A lower wheel of a tracked pool robot: a gear turns it, and it drives the track and its own axle. Distances are outward from the back plate's inner face.

- Gear: 26 teeth, module 2, 20°, at 60 mm, face 3.5 to 15.5 mm. The wheel turns at half the speed of a 17-tooth pinion.
- Axle: 13.8 mm up to 31.2 mm, then a hexagon of 11 mm to 44 mm with a screw in its end.
- Bearing boss: 22.6 mm thick up to 31 mm, with gussets to 27 mm radius up to 15 mm.
- Track: inner face at 42 mm radius; lugs at 8.02 mm pitch, measured at 43.4 mm radius where the track bends, 3.6 mm wide at the root and 2 mm at the tip, from 17 to 31 mm, reaching in to 39.3 mm radius. A guide rib at 31 to 36 mm reaches in as far.
- Hub cap: three slots 6.6 mm wide, at 20.6 to 24 mm radius, caught at 49 mm. The cap sits on the wheel's rim at 49.5 mm, centred on a drum of 39 mm radius, and its skirt carries the track from 36 mm outward.
- Peak torque 5 N m.
- Wet, with grit; 120,000 a year.

Gear, cogs and hub in one acetal moulding save every joint between them, and acetal runs wet.

Half the speed of 17 teeth means 34. They form a ring on the inner side whose bore, 28.9 mm in radius, clears the gussets. At the peak a tooth takes 5 N m / 34 mm = 147 N.

The drum has a radius of 39 mm, with 34 cogs up to 42 mm. Between cogs and lugs there is about 1.5 mm of play, so grit and stretch don't jam them. The cogs end at 31 mm, and the track's rib runs beside them.

The hub is a cup over the bearing boss, so the cogs stand round the bearing and not beyond it. A hexagonal socket takes the axle.

Three sprung hooks hold the cap. Openings in the web let the mould reach their barbs, and six notches in the rim let trapped air out.

The part in CadQuery (millimetres):

```python
"""Drive wheel."""

import math
import cadquery as cq

WALL = 2.5
DRAFT = 1.0  # walls
RIB_DRAFT = 0.6  # ribs, bosses and bores
WHEEL_R = 42
GROOVE_IN = 31
GROOVE_R = 39
COGS = 34
COG_WIDE = (4, 2.7)
MODULE = 2
WHEEL_TEETH = 34
BACKLASH = 0.3
GEAR_IN = 3.5
AXLE_OUT = 44
WHEEL_HEX = 11
WEB_IN, HUB_IN = 16, 31.2
HOOK_R = 24
HOOK_WIDE = 6
CAP_FLOOR = 49


def polar(r, angle):
    return cq.Vector(r * math.cos(math.radians(angle)), r * math.sin(math.radians(angle)), 0)


def around(shape, count, start=0.0):
    return cq.Workplane("XY").polarArray(0, start, 360, count).eachpoint(lambda loc: shape.val().moved(loc))


def taper(root, tip, widths):
    """The section of a lug or a cog between two values of x; its root runs on into what it stands on."""
    sunk = root + math.copysign(0.6, root - tip) if root > tip else root - 0.6
    return [(sunk, -widths[0] / 2), (root, -widths[0] / 2), (tip, -widths[1] / 2), (tip, widths[1] / 2), (root, widths[0] / 2), (sunk, widths[0] / 2)]


COG_START = -90 + 180 / COGS


def gear_outline(teeth, z, start=0.0, less=0.0):
    """Involute teeth of 20 degrees, the first at the angle start; less thins them all round, for draft."""
    pitch_r = MODULE * teeth / 2
    base_r, tip_r, root_r = pitch_r * math.cos(math.radians(20)), pitch_r + MODULE - less, pitch_r - 1.25 * MODULE - less
    unroll = lambda r: math.sqrt(max(r * r / base_r ** 2 - 1, 0)) - math.acos(min(base_r / r, 1))
    half = lambda r: math.degrees((math.pi * MODULE / 4 - BACKLASH / 4 - 1.07 * less) / pitch_r + unroll(pitch_r) - unroll(r))
    radii = [root_r + (tip_r - root_r) * k / 6 for k in range(7)]
    edges = []
    for k in range(teeth):
        a, step = start + 360 * k / teeth, 360 / teeth
        edges += [
            cq.Edge.makeSpline([polar(r, a - half(r)) for r in radii]),
            cq.Edge.makeLine(polar(tip_r, a - half(tip_r)), polar(tip_r, a + half(tip_r))),
            cq.Edge.makeSpline([polar(r, a + half(r)) for r in radii[::-1]]),
            cq.Edge.makeLine(polar(root_r, a + half(root_r)), polar(root_r, a + step - half(root_r))),
        ]
    return cq.Wire.assembleEdges(edges).moved(cq.Location(cq.Vector(0, 0, z)))


def toothed(teeth, z0, z1, start=0.0):
    return cq.Workplane(obj=cq.Solid.makeLoft([gear_outline(teeth, z0, start), gear_outline(teeth, z1, start, 0.12)], True))


def wheel_hook():
    """One of three arms whose barbs hold the hub cap."""
    arm = (
        cq.Workplane("XZ")
        .polyline([
            (HOOK_R - 2.6, WEB_IN + 1), (HOOK_R + 0.2, WEB_IN + 1), (HOOK_R + 0.2, CAP_FLOOR), (HOOK_R + 0.75, CAP_FLOOR),
            (HOOK_R + 0.72, CAP_FLOOR + 0.6), (HOOK_R - 0.6, CAP_FLOOR + 3), (HOOK_R - 1.8, CAP_FLOOR + 3),
        ])
        .close()
        .extrude(5, both=True)
    )
    sides = cq.Workplane("XY", origin=(22.5, 0, WEB_IN)).rect(15, HOOK_WIDE + 0.7).extrude(60 - WEB_IN, taper=RIB_DRAFT)
    return arm.intersect(sides)


def hook_window():
    """The opening in the web through which the mould reaches a barb."""
    return (
        cq.Workplane("XY", origin=(0, 0, WEB_IN - 1))
        .moveTo(HOOK_R + 1.32, 0)
        .rect(3.36, 7.8)
        .workplane(offset=CAP_FLOOR - WEB_IN + 1)
        .moveTo(HOOK_R + 0.8, 0)
        .rect(1.6, 6.4)
        .loft(ruled=True)
    )


def make_idler_wheel():
    """A drum, open outward, with a ring of cogs for the track's lugs; the track's rib runs between these and the hub cap."""
    top, bore = CAP_FLOOR + 0.5, GROOVE_R - 2
    drum = (
        cq.Workplane("XZ")
        .polyline([
            (0, HUB_IN), (12, HUB_IN), (12.3, WEB_IN), (GROOVE_R - 0.16, WEB_IN), (GROOVE_R, GROOVE_IN),
            (GROOVE_R - 0.2, top - 0.4), (GROOVE_R - 0.6, top), (bore + 0.3, top),
            (bore, WEB_IN + WALL), (14.8, WEB_IN + WALL), (14.5, HUB_IN + WALL), (8.7, HUB_IN + WALL), (8.5, AXLE_OUT), (0, AXLE_OUT),
        ])
        .close()
        .revolve(360, (0, 0, 0), (0, 1, 0))
    )
    cog = (
        cq.Workplane("XY", origin=(0, 0, GROOVE_IN))
        .polyline(taper(GROOVE_R - 0.3, WHEEL_R, COG_WIDE))
        .close()
        .extrude(WEB_IN - GROOVE_IN, taper=RIB_DRAFT)
    )
    vents = (
        cq.Workplane("XY", origin=(0, 0, top - 2))
        .polarArray((bore + GROOVE_R) / 2, 0, 360, 6)
        .rect(GROOVE_R - bore + 2, 5)
        .extrude(2, taper=-3)
    )
    socket = (
        cq.Workplane("XY", origin=(0, 0, HUB_IN))
        .polygon(6, 2 * (WHEEL_HEX + 0.2) / math.sqrt(3))
        .extrude(AXLE_OUT - HUB_IN, taper=0.5)
    )
    return (
        drum
        .union(around(cog, COGS, COG_START))
        .cut(vents)  # they let the air out from under the hub cap
        .cut(socket)
        .union(around(wheel_hook(), 3))
        .cut(around(hook_window(), 3))
    )


ring = MODULE * (WHEEL_TEETH / 2 - 1.25) - 2.6
depth = WEB_IN - GEAR_IN
gear_bore = cq.Solid.makeCone(ring, ring - depth * math.tan(math.radians(DRAFT)), depth, cq.Vector(0, 0, GEAR_IN))
gear = toothed(WHEEL_TEETH, WEB_IN, GEAR_IN, 180 / WHEEL_TEETH).cut(cq.Workplane(obj=gear_bore))

result = make_idler_wheel().union(gear)
```
